Behind a dryer's cabinet a drain box stands out, and its loose lid is lifted by hand to take out the screen that catches broken wafers. The opening is 178.3 mm between the end walls and 59.65 mm from the rear wall's inner face to the edge of a fixed top; these three walls are 6.35 mm thick, their rims lie 4.85 mm below the fixed top's upper face, and the cabinet's rear panel rises just above that top, flush with its edge. A vent pipe of 21.3 mm outside diameter is welded upright in the lid, its axis 25.65 mm from the right end wall (seen from behind) and 24.65 mm from the rear wall, both to their inner faces; the box holds rinse water at room pressure, and 150 lids are wanted a year.

Gravity is enough to keep this lid down, as the box is at room pressure. It only has to stay in place and lift off without tools.

I mill it from 9.5 mm polypropylene sheet in one piece. The upper 4.85 mm forms a plate of 191 by 65.7 mm, which covers the three rims and lies level with the fixed top. The plate stops 0.3 mm short of that top, and so clears the cabinet's panel when it is lifted straight up.

The remaining 4.65 mm is a spigot of 177.5 by 55.25 mm that drops into the opening. It has 0.4 mm of play at both ends and at the rear wall, so the lid can't slide off, yet goes in easily by hand.

The pipe's hole is 21.4 mm and passes through plate and spigot. The full 9.5 mm holds the pipe upright for welding. The upper edges are rounded 1.5 mm.

The part in CadQuery (millimetres):

```python
"""Lower box lid.

Seen from behind, x runs to the right, from 71.65 left of the right end wall's inner face;
y runs toward the cabinet and is 0 at the fixed top's edge; z runs up from the walls' rims.
"""

import cadquery as cq

REBATE = 1.5
SHELL_T = 9.5
BOX_X = (-113, 78)
BOX_Y = (-66, 74)
BOX_T = 6.35
LID_T = BOX_T - REBATE
LID_EDGE = 1.5
LID_SPIGOT = SHELL_T - LID_T
VENT_AT = (46, -35)
VENT_PIPE = (21.3, 2.8)


def block(xs, ys, zs):
    return (
        cq.Workplane("XY")
        .box(xs[1] - xs[0], ys[1] - ys[0], zs[1] - zs[0], centered=False)
        .translate((xs[0], ys[0], zs[0]))
    )


def holes(d, points, z0, z1):
    return cq.Workplane("XY", origin=(0, 0, z0)).pushPoints(points).circle(d / 2).extrude(z1 - z0)


def grown(span, by=REBATE):
    return span[0] - by, span[1] + by


BOX_IN_X = grown(BOX_X, -BOX_T)
BOX_IN_Y = grown(BOX_Y, -BOX_T)
upper = False

p = block(BOX_X, (BOX_Y[0], -0.3), (0, LID_T)).faces(">Z").edges().fillet(LID_EDGE)

spigot = block(grown(BOX_IN_X, -0.4), (BOX_IN_Y[0] + 0.4, -4), (-LID_SPIGOT, 0)).edges("|Z").fillet(3)
p = p.union(spigot)

if not upper:
    p = p.cut(holes(VENT_PIPE[0] + 0.1, [VENT_AT], -LID_SPIGOT, LID_T))

result = p
```
